- Base of a vibrating drive that stands on rubber mounts. 800 a year.
- Datum: x from the centre line, y to the rear; mm.
- Bearing casting on top: pilot 57.96 at (0, 95); 6 mm dowel (0, 42); M8 threads (±114.3, 27.6), (±72, 88), (0, 138), (±20, 42). Washers of 35 diameter hang through at (±72, 43).
- Mounts, M8 screws from above: (±134, 42), (±98, 243).
- Fixed catch sleeves, 22 diameter, pass at (±126, 80) with 1.5 free all round.
- Transport posts, M8: (±132, 108).
- Motor bracket on top, M6: (±61, 187.7), (±61, 243.7). Its 80 mm pulley is lowered through at (0, 215.7).
- Speed sensor M8 x 1, a fine thread (39.8, 118); earth M4 (-105, 195).
- A front panel bolts to the front edge at y 10: M4 at x ±20, ±118; 4 mm dowels at x ±128; all 5 above the underside.
- Load: 2.9 kN reversing at each pivot, 30 Hz, opposed, mostly met within the casting.

The casting ties the pivots together, so the plate mainly has to be a stiff, heavy seat. The front edge sets its thickness: 12 mm leaves 3 mm of steel under a 4 mm dowel hole and 5 mm above it. It also gives the M8 threads 1.5 diameters.

S235 is laser cut, then bored, tapped and milled where fits matter: the 58 pilot, the dowel holes and the front edge. Zinc plating follows.

The plate is 300 wide in front and tapers to 228 at its rear edge. A 90 mm notch, open to the rear, clears the pulley by 5 mm. Holes of 25 leave the catch sleeves their 1.5, and 40 mm holes pass the washers. Two windows of 56 x 60 take out 0.6 kg. Outer corners are R12, and the pilot's upper edge is chamfered to lead the casting in.

CAD program (FreeCAD, mm):

```python
"""Drive plate."""

import math

import FreeCAD as App
import Part
from FreeCAD import Vector

PITCH = {3: 0.5, 4: 0.7, 5: 0.8, 6: 1, 8: 1.25, 12: 1.75}
PIVOT_X = 72
PIVOT_Y = 43
TAIL = 52
CRANK_Y = PIVOT_Y + TAIL
DOWEL_D = 4
PAN_T = 3
PAN_Z = 18
PAN_TOP = PAN_Z + PAN_T
ISOLATOR_H = 25
ISOLATOR_HOLE = 8.4
ISOLATORS = [(s * x, y) for x, y in ((134, 42), (98, 243)) for s in (1, -1)]
SNUBBERS = [(s * 126, 80) for s in (1, -1)]
SNUBBER_D = 22
SNUBBER_GAP = 1.5
TRANSPORT_LOCKS = [(s * 132, 108) for s in (1, -1)]
PLATE_Z, PLATE_T = PAN_TOP + ISOLATOR_H, 12
PLATE_FRONT, PLATE_KNEE, PLATE_BACK, PLATE_HALF, PLATE_BACK_HALF, PLATE_NOTCH, PLATE_R = 10, 75, 262, 150, 114, 45, 12
PLATE_WINDOWS, PLATE_WINDOW, PIVOT_HOLE_D = [(s * 84, 137) for s in (1, -1)], (56, 60), 40
FRONT_PLATE_SCREWS, FRONT_PLATE_DOWELS, EDGE_TAP, EDGE_REAM = [(x, 51) for x in (118, 20, -20, -118)], [(x, 51) for x in (128, -128)], 10, 9
PLATE_EARTH = (-105, 195)
PILOT_D = 58
TIE_Y = 42
PIVOT_BOLT_R, PIVOT_BOLT_ANGLES, CRANK_BOLT_R, TIE_BOLT_X = 45, (-20, 90), 43, 20
FOOT_DOWEL_D = 6
PIVOTS, CRANK_AT = [(s * PIVOT_X, PIVOT_Y) for s in (1, -1)], (0, CRANK_Y)
BELT_SPAN = 120.7  # belt 4 PJ 559
MOTOR_Y = CRANK_Y + BELT_SPAN
SENSOR_R = 46
SENSOR_ANGLE = 30
BRACKET_BOLTS = [(x, y) for y in (28, -28) for x in (61, -61)]
SIDES = (1, -1)  # right, left


def polar(r, angle):
    return r * math.cos(math.radians(angle)), r * math.sin(math.radians(angle))


PIVOT_BOLTS = [(s * (PIVOT_X + x), PIVOT_Y + y) for s in SIDES for x, y in (polar(PIVOT_BOLT_R, a) for a in PIVOT_BOLT_ANGLES)]
FOOT_BOLTS, FOOT_DOWEL = [*PIVOT_BOLTS, (0, CRANK_Y + CRANK_BOLT_R), *[(s * TIE_BOLT_X, TIE_Y) for s in SIDES]], (0, TIE_Y)
PLATE_BRACKET_BOLTS = [(x, MOTOR_Y + y) for x, y in BRACKET_BOLTS]
SENSOR_AT = (polar(SENSOR_R, SENSOR_ANGLE)[0], CRANK_Y + polar(SENSOR_R, SENSOR_ANGLE)[1])


def upright_edges(shape):
    return [e for e in shape.Edges if e.BoundBox.ZLength > PLATE_T / 2]


def through_hole(d, x, y):
    return Part.makeCylinder(d / 2, PLATE_T + 2, Vector(x, y, -1))


def window(x, y):
    width, length = PLATE_WINDOW
    box = Part.makeBox(width, length, PLATE_T + 2, Vector(x - width / 2, y - length / 2, -1))
    return box.makeFillet(PLATE_R, upright_edges(box))


def plate_blank():
    right = [(PLATE_HALF, PLATE_FRONT), (PLATE_HALF, PLATE_KNEE), (PLATE_BACK_HALF, PLATE_BACK)]
    left = [(-x, y) for x, y in reversed(right)]
    points = [
        (-PLATE_NOTCH, MOTOR_Y), (-PLATE_NOTCH, PLATE_BACK),
        *left, *right,
        (PLATE_NOTCH, PLATE_BACK), (PLATE_NOTCH, MOTOR_Y),
    ]
    sides = Part.makePolygon([Vector(x, y, 0) for x, y in points])
    notch = Part.Arc(
        Vector(PLATE_NOTCH, MOTOR_Y, 0),
        Vector(0, MOTOR_Y - PLATE_NOTCH, 0),
        Vector(-PLATE_NOTCH, MOTOR_Y, 0),
    ).toShape()
    blank = Part.Face(Part.Wire(sides.Edges + [notch])).extrude(Vector(0, 0, PLATE_T))
    blank = blank.makeFillet(PLATE_R, [e for e in upright_edges(blank) if abs(e.CenterOfMass.x) > 2 * PLATE_NOTCH])
    openings = [through_hole(SNUBBER_D + 2 * SNUBBER_GAP, x, y) for x, y in SNUBBERS]
    openings += [through_hole(PIVOT_HOLE_D, x, y) for x, y in PIVOTS]
    openings += [window(x, y) for x, y in PLATE_WINDOWS]
    return blank.cut(openings)


plate = plate_blank()
for d, places in ((PILOT_D, [CRANK_AT]), (FOOT_DOWEL_D, [FOOT_DOWEL]), (ISOLATOR_HOLE, ISOLATORS), (8, FOOT_BOLTS + TRANSPORT_LOCKS + [SENSOR_AT]), (6, PLATE_BRACKET_BOLTS), (4, [PLATE_EARTH])):
    plate = plate.cut([through_hole(d, x, y) for x, y in places])

pilot_rim = [
    e for e in plate.Edges
    if isinstance(e.Curve, Part.Circle) and abs(e.Curve.Radius - PILOT_D / 2) < 0.01 and e.CenterOfMass.z > PLATE_T / 2
]
plate = plate.makeChamfer(0.5, pilot_rim)

for d, depth, places in ((4, EDGE_TAP, FRONT_PLATE_SCREWS), (4 - PITCH[4], EDGE_TAP + 2, FRONT_PLATE_SCREWS), (DOWEL_D, EDGE_REAM, FRONT_PLATE_DOWELS)):
    plate = plate.cut([Part.makeCylinder(d / 2, depth, Vector(x, PLATE_FRONT, z - PLATE_Z), Vector(0, 1, 0)) for x, z in places])

result = plate
Part.show(result)
```
